A prosthetic knee ends below in a standard pyramid, which the shin tube's receiver grips. This part forms that pyramid and covers the load cell above it. Heights run from the dome's crest toward the knee.
- Pyramid, away from the knee: four flats at 14°, 16 mm across the top, 9 mm high, on a dome of radius 25 mm with a crest circle of 20 mm.
- The receiver seats on the dome out to 31.5 mm diameter and tilts 7° any way. Four M8 set screws bear on the flats at 15 N m each.
- Load cell's foot: flat, 34 mm across, at 10.5 mm; four M5 bolts at (±6.3, ±6.3) reach 5 mm past it.
- Frame's end: 47 mm across, at 20 mm. No load may pass to it.
- Load 1,226 N with 100 N m of bending, and 35 N m of twist about the leg; sweat and rain.
- One per leg, 1,500 a year.

Set screws at 15 N m would dent a soft pyramid, and sweat rusts plain steel. I take stainless 420, turned from bar with the pyramid milled, and harden it to 48 HRC. The pilot is ground and the dowel's hole reamed with carbide after hardening, and the outside is painted, except for the pyramid and the dome within 38 mm diameter. Paint there would creep under the set screws and the receiver's seat, and let them loosen.

A tilt of 7° carries the receiver's seat out to about 36 mm diameter, and the dome runs on to 47 mm, flush with the frame. From there a skirt with a 1.5 mm wall rises to 19.5 mm. It hides the load cell and stops 0.5 mm short of the frame, so the cell feels everything.

A recess of 34.05 mm, 2 mm deep, centres the cell's foot. Bending of 100 N m pulls about 1.8 kN on each of the two most loaded bolts, which 5 mm of M5 thread in this steel holds. The threads are blind and leave nearly 2 mm under the dome. The pyramid's root has a radius of 0.8 mm.

The bolts alone would miss the twist. They pass 5.5 mm holes in the cell, so only friction would hold it: with 4.5 kN on each stainless bolt, 4 × 4.5 kN × 0.15 × 8.9 mm = 24 N m, against 35 N m. The dome would slip by up to 1.6° either way and work the bolts loose. So a hardened stainless dowel, 4 × 8 mm, is pressed 4 mm deep into a reamed hole 11 mm off the axis, midway between the two bolts on the wearer's left. It takes 35 N m / 11 mm = 3.2 kN at most. That is 250 MPa of shear in the dowel and 200 MPa on the cell's foot, which its 7075 aluminium bears. I ask the load cell's designer for the mate: a 4 mm hole, reamed right through the foot at the same place, in which the dowel slides without play. At 12 mm off the axis that hole would touch the wall inside the cell.

The model, in build123d:

```python
"""Lower dome."""

import math
from build123d import *

KNEE_TOP, BUILD_HEIGHT = 21, 235  # these constants' heights run up from the knee's axis: crest of the dome on top of the knee; drop from there to this dome's crest
KNEE_BOTTOM = KNEE_TOP - BUILD_HEIGHT
PITCH = {2: 0.4, 2.5: 0.45, 3: 0.5, 4: 0.7, 5: 0.8, 6: 1, 8: 1.25, 10: 1.5}  # ISO coarse threads
DRILL_POINT = 140
DOME, CREST_D = 25, 20
PYRAMID_TOP, PYRAMID_HIGH, PYRAMID_SLOPE, PYRAMID_ROOT = 16, 9, 14, 0.8
PYRAMID_FOOT = PYRAMID_TOP - 2 * PYRAMID_HIGH * math.tan(math.radians(PYRAMID_SLOPE))
FRAME_ROWS = [(-194, 23.5, -23.5, 23.5, 2, 2), (-165, 23.5, -23.5, 23.5, 2, 2), (-150, 23.7, -23.7, 24, 2.05, 2.05), (-132, 25, -24.3, 26, 2.3, 2.15),
              (-110, 27.5, -25.6, 30, 2.6, 2.3), (-85, 31.3, -27.3, 34, 2.8, 2.4), (-62, 33, -28.2, 36, 3, 2.4), (-45, 33, -29, 36, 3, 2.4),
              (-20, 32.6, -33, 36, 3, 3), (2, 32.5, -39, 36, 3, 3.5), (20, 32.5, -40, 36, 3, 3.5)]
FRAME_BOTTOM = FRAME_ROWS[0][0]
CELL_WAIST = 34
CELL_BOTTOM = -203.5
CELL_BOLTS, CELL_BOLT = [(x, y) for x in (-6.3, 6.3) for y in (-6.3, 6.3)], 5
MOUNT_D, MOUNT_GAP, MOUNT_BORE, MOUNT_SKIRT = 47, 0.5, 39, 44
MOUNT_DOWEL_D, MOUNT_DOWEL_DEEP, MOUNT_DOWEL_Y = 4, 4, 11  # a dowel takes the leg's twist; +y is the wearer's left once the pyramid points down


def sin(degrees):
    return math.sin(math.radians(degrees))


def tan(degrees):
    return math.tan(math.radians(degrees))


def outline(plane, *points):
    """A face through points (u, v). A third number rounds that corner, or chamfers it if negative; a fourth is the radius of the arc that leads there."""
    spots, edges, ends = [Vector(p[0], p[1]) for p in points], [], []
    for i, (p, here) in enumerate(zip(points, spots)):
        size = p[2] if len(p) > 2 else 0
        back, on = (spots[i - 1] - here).normalized(), (spots[(i + 1) % len(spots)] - here).normalized()
        half = back.get_angle(on) / 2
        reach = size / tan(half) if size > 0 else -size
        ends.append((here + back * reach, here + on * reach, here + (back + on).normalized() * (size / sin(half) - size) if size > 0 else None))
    for i, (p, (start, end, middle)) in enumerate(zip(points, ends)):
        last = ends[i - 1][1]
        if len(p) > 3:
            chord = start - last
            rise = math.copysign(abs(p[3]) - math.sqrt(p[3] ** 2 - chord.length ** 2 / 4), p[3])
            edges.append(Edge.make_three_point_arc(last, (last + start) / 2 + Vector(chord.Y, -chord.X).normalized() * rise, start))
        elif (start - last).length > 1e-6:
            edges.append(Edge.make_line(last, start))
        if (end - start).length > 1e-6:
            edges.append(Edge.make_line(start, end) if middle is None else Edge.make_three_point_arc(start, middle, end))
    return plane * Face(Wire(edges))


def turning(*points):
    """The half section of a piece turned about z, through points (diameter, z), with corners and arcs as for outline."""
    return outline(Plane.XZ, *[(p[0] / 2, *p[1:]) for p in points])


def side_view(y, *points):
    """An outline in x and z, at y."""
    return outline(Plane.XZ.offset(-y), *points)


def hole(at, along, d, depth, point=0):
    """Cuts a hole from at, flat at its end or with a drill point of that angle beyond."""
    tip = d / 2 / tan(point / 2) if point else 0
    add(Solid.revolve(Plane(at, z_dir=along) * turning((0, 0), (d, 0), (d, depth), (0, depth + tip)), 360, Axis(at, along)), mode=Mode.SUBTRACT)


def tap_drill(d, pitch=None):
    return round(d - (pitch or PITCH[d]), 2)


def drill_depth(d, depth, pitch=None):
    return depth + 2 * (pitch or PITCH[d])


def tapped(at, along, d, depth, pitch=None):
    """Cuts a blind thread, with the core hole under it."""
    hole(at, along, d, depth)
    hole(at, along, tap_drill(d, pitch), drill_depth(d, depth, pitch), point=DRILL_POINT)


def dome_z(d):
    """How far the dome lies under its crest at that diameter (negative)."""
    return math.sqrt(DOME ** 2 - d * d / 4) - math.sqrt(DOME ** 2 - CREST_D ** 2 / 4)


def pyramid_stub(crest=0):
    """The last points of a turning: up the dome to its crest, and the round stub that the pyramid is cut from."""
    return [(CREST_D, crest, 0, DOME), (CREST_D, crest + PYRAMID_HIGH, -0.5), (0, crest + PYRAMID_HIGH)]


def pyramid_flats(crest=0, first=0):
    for turn in (first + 90 * k for k in range(4)):
        flat = side_view(-CREST_D, (PYRAMID_FOOT / 2, crest, PYRAMID_ROOT), (CREST_D, crest), (CREST_D, crest + PYRAMID_HIGH), (PYRAMID_TOP / 2, crest + PYRAMID_HIGH))
        extrude(flat.rotate(Axis.Z, turn), 2 * CREST_D, dir=Vector(0, 1, 0).rotate(Axis.Z, turn), mode=Mode.SUBTRACT)


CELL_TAP = 6.3
MOUNT_RIM, MOUNT_FLOOR = KNEE_BOTTOM - FRAME_BOTTOM + MOUNT_GAP, KNEE_BOTTOM - CELL_BOTTOM


def lower_dome_blank():
    """It lies with its pyramid up, from the crest."""
    with BuildPart() as blank:
        revolve(turning((0, MOUNT_FLOOR), (CELL_WAIST + 0.05, MOUNT_FLOOR), (CELL_WAIST + 0.05, MOUNT_FLOOR - 2, -0.3), (MOUNT_BORE, MOUNT_FLOOR - 2), (MOUNT_SKIRT, dome_z(MOUNT_D)), (MOUNT_SKIRT, MOUNT_RIM), (MOUNT_D, MOUNT_RIM, -0.3), (MOUNT_D, dome_z(MOUNT_D)), *pyramid_stub()), Axis.Z)
    return blank.part


with BuildPart() as dome:
    add(lower_dome_blank())
    pyramid_flats()
    for x, y in CELL_BOLTS:
        tapped((x, y, MOUNT_FLOOR), (0, 0, 1), CELL_BOLT, CELL_TAP)
    hole((0, MOUNT_DOWEL_Y, MOUNT_FLOOR), (0, 0, 1), MOUNT_DOWEL_D, MOUNT_DOWEL_DEEP + 1, point=DRILL_POINT)  # reamed; 1 mm more for the reamer's lead

result = dome.part
```
